Housing for a 7 inch touch panel above a training bench. It hangs between two fixed legs, and the user can tilt it.

- Panel: needs a 215 × 152 cut-out. Its bezel is 226 × 163, and its body with plugs reaches 40 behind the face. Four clamps grip the sheet from behind at the upper and lower edges and reach 11 mm beyond the body, which is 151 high.
- Legs: inner faces 263.2 apart, with a 1.6 washer at each side.
- Pivot: an M6 screw from each side, level with the screen's middle.
- Tilt lock: a second M6 screw each side, 40 from the pivot, in a slot in the leg. It must hang straight below the pivot when the face leans back 12°.
- Cables leave at the back. Fingers press the screen all day.
- 200 a year.

The legs and washers leave 260 for the width. I fold a shallow pan from 1.2 mm DC01, open at the back for the plugs and cables, and powder coat it.

The face is 260 × 200. The 215 × 152 opening leaves the bezel a 5.5 mm lap all round. Above and below the panel's body there is some 23 mm to the wall inside, enough for the 11 mm clamps and a screwdriver. The walls are 50 deep, 10 more than the plugs need, and they stiffen the face against pressing fingers.

A thread in 1.2 mm sheet would strip, so each side wall has two 8.7 mm holes for M6 clinch nuts. The pivot's is at mid-height, 25 behind the face. The other is 39.1 lower and 8.3 further back: 40 from the pivot and turned by 12°, so it hangs plumb when the panel leans back 12°.

The part in CadQuery (millimetres):

```python
"""Panel housing."""

from math import cos, radians, sin
import cadquery as cq

SIDES = (-1, 1)
SHEET = 1.2
PANEL_TILT = 12
HOUSING_W, HOUSING_H, HOUSING_D = 260, 200, 50
PANEL_CUT = (215, 152)
CLINCH_HOLE = 8.7
TILT_R = 40  # from the pivot to the screw that limits the tilt
TILT_SCREWS = [(0, 0), (TILT_R * cos(radians(PANEL_TILT)), TILT_R * sin(radians(PANEL_TILT)))]  # down the housing's side, and toward its back

ON_FLOOR = (True, True, False)


def folded(w, span, h, t):
    """A channel along y with upright sides, bent at an inner radius of one thickness."""
    outer = cq.Workplane("XY").box(w, span, h, centered=ON_FLOOR).edges("|Y and <Z").fillet(2 * t)
    inner = (
        cq.Workplane("XY", origin=(0, 0, t))
        .box(w - 2 * t, span, h - t, centered=ON_FLOOR)
        .edges("|Y and <Z")
        .fillet(t)
    )
    return outer.cut(inner)


def pan(w, d, t, end_h, side_h):
    """A tray on z = 0 with relieved corners; its long sides lap the ends."""
    relief = 3 * t
    ends = folded(w, d - 2 * relief, end_h, t)
    sides = folded(d, w - 2 * relief, side_h, t).rotate((0, 0, 0), (0, 0, 1), 90)
    side_laps = (
        cq.Workplane("XY", origin=(0, 0, relief))
        .pushPoints([(0, s * (d - t) / 2) for s in SIDES])
        .box(w, t, side_h - relief, centered=ON_FLOOR)
    )
    end_laps = (
        cq.Workplane("XY", origin=(0, 0, relief + t))
        .pushPoints([(s * (w - t) / 2, 0) for s in SIDES])
        .box(t, d - 2 * t - 0.5, end_h - relief - t, centered=ON_FLOOR)
    )
    return ends.union(sides).union(side_laps).union(end_laps)


tilt_holes = (
    cq.Workplane("YZ", origin=(0, 0, HOUSING_D / 2))
    .pushPoints(TILT_SCREWS)
    .circle(CLINCH_HOLE / 2)
    .extrude(HOUSING_W, both=True)
)

housing = (
    pan(HOUSING_W, HOUSING_H, SHEET, HOUSING_D, HOUSING_D)
    .cut(cq.Workplane("XY").box(*PANEL_CUT, 10))
    .cut(tilt_holes)
)

result = housing
```
